Five metres of control cable, 10 mm thick, must hang tidily on the outside of a welding cart and come off turn by turn as the operator walks away. The coil has a mean radius of 150 mm and is 64 mm wide, measured out from the wall. The cart's sheet wall has two 6.6 mm holes, level and 34 mm apart, with lock nuts used on the outside. A careless tug may pull down with 100 N at the outer end. It is used indoors, people brush past it, and we build 150 carts a year.

The cable should lift off by hand but not slide off by itself, so the hanger is an open hook: back, arm and lip. I laser cut it from 3 mm DC01, brush its edges, bend it twice and powder coat it.

- **Reach:** 88 mm, which leaves 82 mm between back and lip for the 64 mm coil.
- **Lip:** 35 mm high outside and 32 mm inside, three cable thicknesses, so single turns can be lifted over it.
- **Width:** 60 mm. The tug of 100 N acts about 85 mm from the back: 100 × 85 / (60 × 3² / 6) = 94 MPa, below the 140 MPa at which this steel may start to yield.
- **Back:** 45 mm high, with both holes 30 mm above the arm's underside. The back bears on the wall from 6 mm up, so the same tug pulls the two screws with about 360 N together.

The free corners of lip and back are rounded to 8 mm, for the people who brush past. The round coil rests on the arm's two long cut edges, which would chafe the cable if they stayed sharp. So all cut edges are brushed to a radius of 0.3 mm on both faces, while the blank is still flat. The model leaves out this small radius and names it in a note.

The model, in CadQuery:

```python
"""Lead hanger. The pendant's lead, which is the control cable, hangs on it in a coil.
Drawn in its place on the cart: z is up from the floor, the wall's outer face is at x = -1.5, and the arm points to -x.
Cut edges are drawn sharp; brush them all to a radius of 0.3 on both faces, before bending and coating."""

import cadquery as cq

SKIN = 1.5
HOOK_T = 3
HANGER_AT, HANGER = (690, 900), (60, 88, 35)    # for the pendant's lead: its middle and its arm's underside on the left wall; width, reach and lip
CLEAR = {2.5: 2.9, 3: 3.4, 4: 4.5, 5: 5.5, 6: 6.6, 8: 9}

HANGER_SCREWS = [(HANGER_AT[0] + y, HANGER_AT[1] + 30) for y in (-17, 17)]

(y, z), (width, reach, lip) = HANGER_AT, HANGER
hanger = (
    cq.Workplane("XZ", origin=(0, y + width / 2, 0))
    .polyline([
        (-SKIN - reach, z + lip),
        (-SKIN - reach, z),
        (-SKIN, z),
        (-SKIN, z + 45),
        (-SKIN - HOOK_T, z + 45),
        (-SKIN - HOOK_T, z + HOOK_T),
        (-SKIN - reach + HOOK_T, z + HOOK_T),
        (-SKIN - reach + HOOK_T, z + lip),
    ])
    .close()
    .extrude(width)
)

# the bends, inside and outside
hanger = hanger.edges("|Y").edges(">>Z[1]").fillet(HOOK_T)
hanger = hanger.edges("|Y").edges("<Z").fillet(2 * HOOK_T)

# the corners of the lip and of the back
hanger = hanger.edges("|X").edges(">>Z[-1] or >>Z[-2]").fillet(8)

screw_holes = (
    cq.Workplane("YZ", origin=(-SKIN, 0, 0))
    .pushPoints(HANGER_SCREWS)
    .circle(CLEAR[6] / 2)
    .extrude(-HOOK_T)
)

result = hanger.cut(screw_holes)
```
